- Raises a lidar above a robot's deck and fixes it in one direction.
- Datum: deck top, on the lidar's axis.
- Below: a steel seat is bolted to the deck. It is 85.4 mm in diameter and 10 high, with three flats 40 mm from the axis at 60°, 180° and 300°. Its bolt heads rise to 15 mm, on a 50 mm circle.
- Above: the lidar, 102 mm in diameter and 0.8 kg. It has three M4 threads, 7 mm deep, on a 70 mm circle at the same angles. Its window begins 14 mm above its base.
- A cable cover behind it is 50 mm high, and the window must not start below its top.
- The lidar must come off with its foot, without opening the deck.
- Rain and washing down.
- 60 a year.

The window starts 14 mm up the lidar and must begin no lower than 50 mm, so the foot is 36 mm high.

It is a cup turned from aluminium bar, upside down over the seat. The 86 mm bore leaves 0.3 mm round the seat. The top is 8 mm thick, with three 4.5 mm holes for M4 x 12 screws from inside, which engage 4 mm. Their heads end 9 mm above the seat's bolt heads.

The wall is 15 mm thick because it carries the fixing: three M5 threads through it, 6 mm above the deck, for set screws that press on the seat's flats. The flats stop the lidar from turning, and the screws are reached from outside with the deck closed.

The top has a 20 mm hole in the middle. Outside, the foot is 116 mm in diameter.

The part in OpenSCAD (millimetres):

```openscad
// Lidar foot.

$fn = 192;

CLEAR_M4 = 4.5;  // ISO 273 clearance hole
LIDAR_FOOT = [116, 36];
LIDAR_BORE = 86;
LIDAR_SCREWS = [for (a = [60, 180, 300]) 70 / 2 * [cos(a), sin(a)]];
SEAT_SCREW_Z = 6;
SEAT_ANGLES = [60, 180, 300];

r = LIDAR_FOOT[0] / 2;
bore = LIDAR_BORE / 2;
high = LIDAR_FOOT[1];
opening = 10;   // radius of the hole in the top plate
plate = 8;      // thickness of the top plate
edge = 0.5;     // chamfer on the small edges
top_edge = 1.5; // chamfer on the outer top edge
inner = 2;      // fillet under the top plate

// Half section (radius, z)
module section() {
    polygon(concat(
        [
            [bore + edge, 0],
            [r - edge, 0],
            [r, edge],
            [r, high - top_edge],
            [r - top_edge, high],
            [opening + edge, high],
            [opening, high - edge],
            [opening, high - plate]
        ],
        [for (i = [0:16]) let (a = 90 - 90 * i / 16)
            [bore - inner + inner * cos(a), high - plate - inner + inner * sin(a)]],
        [[bore, edge]]
    ));
}

module holes(points, d) {
    for (p = points)
        translate([p[0], p[1], -1])
            cylinder(d = d, h = high + 2);
}

module seat_screws() {
    for (a = SEAT_ANGLES)
        rotate([0, 0, a])
            translate([r - 2, 0, SEAT_SCREW_Z])
                rotate([0, 90, 0])
                    cylinder(d = 5, h = 40, center = true);
}

difference() {
    rotate_extrude() section();
    holes(LIDAR_SCREWS, CLEAR_M4);
    seat_screws();
}
```
